Central frame of a jointer. Datum: foot plane under the cutter; x along the feed, y to the rear, z up.

- Stands on a sheet plate with a 130 x 146 mm chip opening at its centre. M10 screws come up at (-183, 0) and (183, ±62).
- Cutter axis at z 133, along y. Two bearing blocks, 50 mm wide, stand at z 94 and y ±81 to ±97, with M8 bolts from below at (0, ±89).
- Two tables slide on 30 degree slopes that rise towards the cutter from x ±198, z 45. Their 60 degree dovetail grooves are 13 mm deep, with mouths from y -73 to 68 and a 5 mm gib at the rear.
- The fence's bracket bolts to y 101 with M8 screws at x ±64, z 32 and 82; its two 6 mm locating pins enter at x ±64, z 57.
- Decks lie 12 mm below the slopes. M8 screws from below hold the lever's link bracket on the infeed deck (x above 0), 74 and 106 mm up the slope at y 0, and the table screw's nut block on the outfeed deck, 40 mm up at y ±18.
- The infeed table's stop block bolts to y 87.5 with M8 screws at x 156, z 55 and x 125, z 73. An 8 mm pin for the depth stop is pressed into the front at x 141, z 69.
- 200 N on a table, 584 mm out.
- Chips must stay around the cutter.
- Three-axis machining; 1,500 a year.

Cast iron suits this piece: it damps the cutter, and sand casting gives the hollow form cheaply. The underside is open and the walls are about 6 mm, with 1 degree of draft and 2 mm of stock at the foot and on the ways.

Each slope carries a raised dovetail 12 mm high, formed by two rails about 10 mm thick at the root. The end load tips a table about the foot of its slope and lifts at the rails' upper end, 160 mm up the slope, with about 200 x 386 / 160 = 480 N.

For three-axis milling, each slope is laid level on an angle plate. Four 8 mm holes take the screws that hold the casting there. They lead from the hollow up to the decks, so a rubber plug is pressed into each after milling.

One slot, 50.1 mm wide, is milled through both side walls for the bearing blocks, so one cut lines up the bearings. Between the rails, a dam at each side of the cutter keeps the chips from running out over the decks. Below the decks the front and rear walls stand on the plate from end to end: notches in the foot, 7 and 15 mm high, would go right through both and let the chips out. The 20 mm socket holes under the bearing blocks' bolts also open into the hollow, and go on through the plate; a tapered rubber plug closes each from below. It reaches at most 10 mm in, to clear the bolt's head, and has no flange, as the side of the chute under the plate is 3 mm from the hole.

CAD program (CadQuery, mm):

```python
"""Base. Its origin is on the foot plane; heights over 600 are counted from the floor, CAB_TOP below that plane."""

from math import cos, hypot, radians, sin, tan
import cadquery as cq

DRAFT = 1
STOCK = 2
FILLET = 3
PRESS = 0.02  # the hole for the depth stop's pin is reamed this much under
LEAN = tan(radians(DRAFT))
CAB_TOP = 660
CUT_R = 33
BLOCK_Y = 81
BLOCK_T = 16
BLOCK_W = 50
SEAT_Z = 754
TABLE_Z, SLOPE, WAY_X, WAY_Z, WAY_TOP = 826, 30, 198, 705, 58
HEAD_Z, BLOCK_BOLT_Y = TABLE_Z - CUT_R, BLOCK_Y + BLOCK_T / 2
COS, SIN = cos(radians(SLOPE)), sin(radians(SLOPE))
BASE_Y, BASE_WALL, BULGE_Y, BULGE_X, SHELF_Z = 91, 6, 102, (60, 81), 766
BASE_SCREWS = [(-183, 0), (183, -62), (183, 62)]
GABLE_X, GABLE_Y = (27, 62), (83.5, 99)  # walls that keep fingers from the ends of the knives
DOVE_FRONT = -73
DOVE_REAR = 68
DOVE_H = 12
PLAY = 0.05
FLANK = tan(radians(30))  # 60 degree dovetails
GIB_T = 5
GIB_S = 72
RAIL_FRONT, RAIL_REAR = DOVE_FRONT + PLAY, DOVE_REAR - GIB_T * hypot(1, FLANK) - PLAY
CHANNEL_Y, DECK, DECK_UNDER, DECK_W, DECK_S = (-63, 52), -12, -19, 63, 117
DAM_X = 90
SEAT_W = BLOCK_W + 2 * PLAY  # one slot, milled through both walls, sets the two bearing blocks in line
SPOT_D, SPOT_Z = 20, 677.5  # seats of the bearing blocks' bolts, and holes under them for a socket, plugged against chips
BASE_STRIP = 87.5
BASE_STRIP_N = -26
STRIP_S = 110
STRIP_R = 10
LIP_X = 20
DEPTH = 1.5
FULL_DEPTH = 12.7
OUTFEED_RANGE = (-12, 3)
STOP_BOLT_N = -12
STOP_PITCH = 36
STOP_S = GIB_S - FULL_DEPTH / SIN / 2
ANCHOR_S = 90
ANCHOR_PITCH = 32
CATCH_S = 104
CATCH_N = 20
CATCH_PIN = (40, -27.5)
POST_T = 20
POST_PITCH = 36
THRUST_S = -5
COLLAR_L = 12
NUT_S = THRUST_S + POST_T + PLAY + COLLAR_L + OUTFEED_RANGE[1]
PIN_D = 8
HOOD_Y = 101
HOOD_FLANGE = 78
HOOD_SCREWS = [(s * 64, z) for s in (-1, 1) for z in (692, 742)]
HOOD_PINS = [(s * 64, 717) for s in (-1, 1)]
HOOD_PIN_D = 6
PITCH = {3: 0.5, 4: 0.7, 5: 0.8, 6: 1, 8: 1.25, 10: 1.5, 12: 1.75}


def at(point, angle):
    """A place turned about x."""
    return cq.Location(point, (1, 0, 0), angle)


def on_way(side, s=0, y=0, n=0, z0=0):
    """A place on the infeed (side 1) or outfeed way (-1), for a piece whose origin is z0 above the floor."""
    return cq.Location((side * WAY_X, 0, WAY_Z - z0), (0, 1, 0), side * SLOPE) * cq.Location((-side * s, y, n))


def way_xz(side, s, n, z0=0):
    p = on_way(side, s, 0, n, z0).toTuple()[0]
    return p[0], p[2]


def on_front(x, z, half, z_half, lean):
    """A place on the drafted front of a casting that is half wide at z_half."""
    return at((x, -half + abs(z - z_half) * LEAN, z), 90 + lean * DRAFT)


def block(x, y, z):
    return cq.Workplane("XY", origin=(x[0], y[0], z[0])).box(x[1] - x[0], y[1] - y[0], z[1] - z[0], centered=False)


def prism(plane, corners, start, end):
    return cq.Workplane(plane).workplane(offset=start).polyline(corners).close().extrude(end - start)


def pad(x, y, z0, z1, r=5):
    """A rounded rectangle that narrows from z0 to z1."""
    plan = cq.Sketch().rect(x[1] - x[0], y[1] - y[0]).vertices().fillet(r)
    plane = cq.Plane(((x[0] + x[1]) / 2, (y[0] + y[1]) / 2, z0), (1, 0, 0), (0, 0, 1 if z1 > z0 else -1))
    return cq.Workplane(plane).placeSketch(plan).extrude(abs(z1 - z0), taper=DRAFT)


def boss(x, y, d, z0, z1):
    h = abs(z1 - z0)
    return cq.Solid.makeCone(d / 2, d / 2 - h * LEAN * 1.5, h, cq.Vector(x, y, z0), cq.Vector(0, 0, z1 - z0))


def turned(profile):
    """A profile of (radius, z) revolved about z."""
    return cq.Workplane("XZ").polyline(profile).close().revolve(360, (0, 0, 0), (0, 1, 0))


def both(v):
    return -v, v


def drill(body, holes):
    """Cuts holes (place, kind, d, depth) along the place's -z. Under a thread the core hole runs on for two pitches."""
    for place, kind, d, depth in holes:
        core, end = (d - PITCH[d], depth + 2 * PITCH[d]) if kind == "tap" else (d, depth)
        step = [(d / 2, -depth), (core / 2, -depth)] if kind == "tap" else []
        hole = turned([(0, 0.4), (d / 2, 0.4), *step, (core / 2, -end), (0, -end - 0.3 * core)])
        body = body.cut(cq.Workplane(obj=hole.val().moved(place)))
    return body


STOP_BOLTS = [on_way(1, STOP_S + s, BASE_STRIP, STOP_BOLT_N) * at((0, 0, 0), -90) for s in both(STOP_PITCH / 2)]
DECK_BOLTS = [*(on_way(1, ANCHOR_S + s, 0, DECK_UNDER) * at((0, 0, 0), 180) for s in both(ANCHOR_PITCH / 2)),
              *(on_way(-1, NUT_S + POST_T / 2, y, DECK_UNDER) * at((0, 0, 0), 180) for y in both(POST_PITCH / 2))]
TOOLING_HOLES = [(x, y) for x in both(140) for y in both(44)]  # screws through them hold the casting on the mill; then they are plugged
BLOCK_BOLTS = [at((0, y, SPOT_Z), 180) for y in both(BLOCK_BOLT_Y)]
CATCH_PIN_AT = on_front(*way_xz(1, CATCH_S - DEPTH / SIN - CATCH_PIN[0], CATCH_N + CATCH_PIN[1]), BASE_Y, CAB_TOP - STOCK, -1)
BASE_HOLES = [(cq.Location((0, 0, -CAB_TOP)) * place, *sizes) for places, sizes in (
    ([at((x, y, CAB_TOP), 180) for x, y in BASE_SCREWS], ("tap", 10, 18)),
    (BLOCK_BOLTS, ("drill", 9, SEAT_Z - SPOT_Z + 1)),
    (DECK_BOLTS, ("drill", 9, 9)),
    (STOP_BOLTS, ("tap", 8, 16)),
    ([at((x, HOOD_Y, z), -90) for x, z in HOOD_SCREWS], ("tap", 8, 21)),
    ([CATCH_PIN_AT], ("ream", PIN_D - PRESS, 17)),
    ([at((x, HOOD_Y, z), -90) for x, z in HOOD_PINS], ("ream", HOOD_PIN_D + 0.1, 12))) for place in places]


def ramps(n, middle, edge):
    """All that lies under both ways at n; between them it ends at the height middle."""
    side = [(x, WAY_Z - CAB_TOP + n / COS + (WAY_X - x) * SIN / COS) for x in (WAY_X + 2, edge)] + [(edge - 1, middle - CAB_TOP)]
    return prism("XZ", [(WAY_X + 2, -10), *side, *[(-x, z) for x, z in side[::-1]], (-WAY_X - 2, -10)], -120, 120)


def base_hollow():
    """The room under the decks. The walls round it run unbroken to the foot, to keep the chips in."""
    hollow = (
        pad(both(WAY_X - BASE_WALL), both(BASE_Y - BASE_WALL), -STOCK, 150)
        .intersect(ramps(DECK_UNDER, SHELF_Z + 3, WAY_TOP + 4))
        .edges()
        .filter(lambda edge: edge.geomType() == "LINE" and abs(abs(edge.tangentAt(0).z) - SIN) < 0.01)
        .fillet(FILLET)
    )
    hollow = hollow.union(pad(both(DAM_X - 4), CHANNEL_Y, 60, 150).intersect(ramps(DOVE_H - BASE_WALL - 1, HEAD_Z, WAY_TOP - 8)))  # inside the dams
    for s in (-1, 1):  # ribs round the bolts of the bearing blocks
        hollow = hollow.cut(pad(both(14), sorted((s * BLOCK_Y, s * BASE_Y)), SHELF_Z - CAB_TOP, -STOCK, 3))
    for x, y in BASE_SCREWS:
        hollow = hollow.cut(cq.Workplane(obj=boss(x, y, 27, 60, -STOCK)))
    return hollow


def base_casting():
    shelf, high = SHELF_Z - CAB_TOP, 150
    raw = pad(both(WAY_X), both(BASE_Y), -STOCK, high, 6).intersect(ramps(STOCK, SHELF_Z, WAY_TOP))
    raw = raw.union(pad(both(WAY_X - 1), (RAIL_FRONT - 11, RAIL_REAR + 11), 20, high).intersect(ramps(DOVE_H + STOCK, SHELF_Z - 2, WAY_TOP + 1)))
    for side in (1, -1):  # the channel between the rails
        x, z = way_xz(side, -20, DECK + STOCK, CAB_TOP)
        corners = [(CHANNEL_Y[0] - 1, z + 40), *[(y, z) for y in CHANNEL_Y], (CHANNEL_Y[1] + 1, z + 40)]
        section = cq.Face.makeFromWires(cq.Wire.makePolygon([cq.Vector(x, *c) for c in corners], close=True))
        section = section.fillet2D(FILLET, cq.Workplane(obj=section).vertices("<Z").vals())
        trough = cq.Solid.extrudeLinear(section, cq.Vector(-side * COS, 0, SIN) * 190)
        raw = raw.cut(cq.Workplane(obj=trough).cut(pad(both(DAM_X), both(BASE_Y), 90, 200)))
    bulge = (
        cq.Workplane("XY", origin=(0, 0, -STOCK))
        .polyline([(-BULGE_X[1] - 21, 11 - BASE_Y), (-BULGE_X[0], -BULGE_Y), (BULGE_X[0], -BULGE_Y),
                   (BULGE_X[1] + 21, 11 - BASE_Y), (BULGE_X[1] + 21, -70), (-BULGE_X[1] - 21, -70)])
        .close()
        .extrude(shelf + STOCK, taper=DRAFT)
    )
    raw = raw.union(bulge.intersect(ramps(-3, SHELF_Z, WAY_TOP + 3)))
    raw = raw.union(pad(both(HOOD_FLANGE + 1), (70, HOOD_Y + STOCK + 1.5), -STOCK, shelf, 4))
    for sx in (-1, 1):
        for sy in (-1, 1):
            gable = pad(sorted(sx * x for x in GABLE_X), sorted(sy * y for y in GABLE_Y), shelf - 1, high, 3)
            raw = raw.union(gable.intersect(ramps(-3, SHELF_Z, LIP_X)))
    return raw.cut(base_hollow())


def along_way(side, section, s0, s1, z0):
    piece = prism("YZ", section, *sorted((-side * s0, -side * s1)))
    return cq.Workplane(obj=piece.val().moved(on_way(side, z0=z0)))


high, s0, s1 = 30, -40, 200
base = (
    base_casting()
    .cut(block(both(250), both(120), (-5, 0)))
    .cut(block(both(100), (HOOD_Y, 120), (0, 120)))
    .cut(block(both(SEAT_W / 2), both(120), (SEAT_Z - CAB_TOP, 120)))
)
for side in (1, -1):
    base = base.cut(along_way(side, [(-110, 0), (RAIL_FRONT, 0), (RAIL_FRONT - DOVE_H * FLANK, DOVE_H), (RAIL_REAR + DOVE_H * FLANK, DOVE_H), (RAIL_REAR, 0), (110, 0), (110, high), (-110, high)], s0, s1, CAB_TOP))
    base = base.cut(
        cq.Workplane(cq.Plane(on_way(side, 0, 0, DECK, CAB_TOP)))
        .placeSketch(cq.Sketch().rect(2 * DECK_S, DECK_W).vertices().fillet(STRIP_R))
        .extrude(high)
    )
base = base.cut(  # seat of the stop block
    cq.Workplane(cq.Plane(on_way(1, 0, BASE_STRIP + STRIP_R, BASE_STRIP_N, CAB_TOP)))
    .slot2D(2 * STRIP_S + 2 * STRIP_R, 2 * STRIP_R)
    .extrude(high)
)
base = base.cut(cq.Workplane("XY").pushPoints(TOOLING_HOLES).circle(8 / 2).extrude(120))
base = base.cut(cq.Workplane("XY").pushPoints([(0, y) for y in both(BLOCK_BOLT_Y)]).circle(SPOT_D / 2).extrude(SPOT_Z - CAB_TOP))
base = drill(base, BASE_HOLES)

result = base
```
